A stainless nut clamps a nickel-plated aluminium plate and is turned under load; it must not scrape the plating. Design the washer that goes between them.

The nut's head is 8 mm across with a 0.2 mm edge radius, and its shank is 6 mm. The plate has a 6.4 mm hole, at two of the four places in a counterbore 9 mm wide and 0.5 mm deep. The steady load is up to 665 N for the life of a server, at up to about 80 °C. The nut needs 1 mm between head and plate. Four go on each cooler, so 120,000 a year.

The load is what picks the material. The head bears on a ring from 6.2 to 7.6 mm, 15.2 mm², so the washer sees 665 / 15.2 = 44 MPa, constantly and warm. Acetal would creep there. PPS with 40% glass holds its thickness and still keeps steel off the plating.

It is a plain flat ring, injection moulded, with one even section that fills and cools evenly. The 8.6 mm outside diameter reaches past the head and sits in the 9 mm counterbore with 0.2 mm all round. The 6.2 mm hole clears the shank by 0.1 mm a side, so the washer stays centred while the nut turns. It is 1 mm thick, as asked, and stands 0.5 mm proud of the counterbore, so the head never touches the plate.

The part in FreeCAD (millimetres):

```python
"""Washer."""

import FreeCAD as App
import Part
from FreeCAD import Vector

WASHER_D, WASHER_HOLE, WASHER_T = 8.6, 6.2, 1

disc = Part.makeCylinder(WASHER_D / 2, WASHER_T)
hole = Part.makeCylinder(WASHER_HOLE / 2, WASHER_T + 2, Vector(0, 0, -1))

result = disc.cut(hole)
Part.show(result)
```
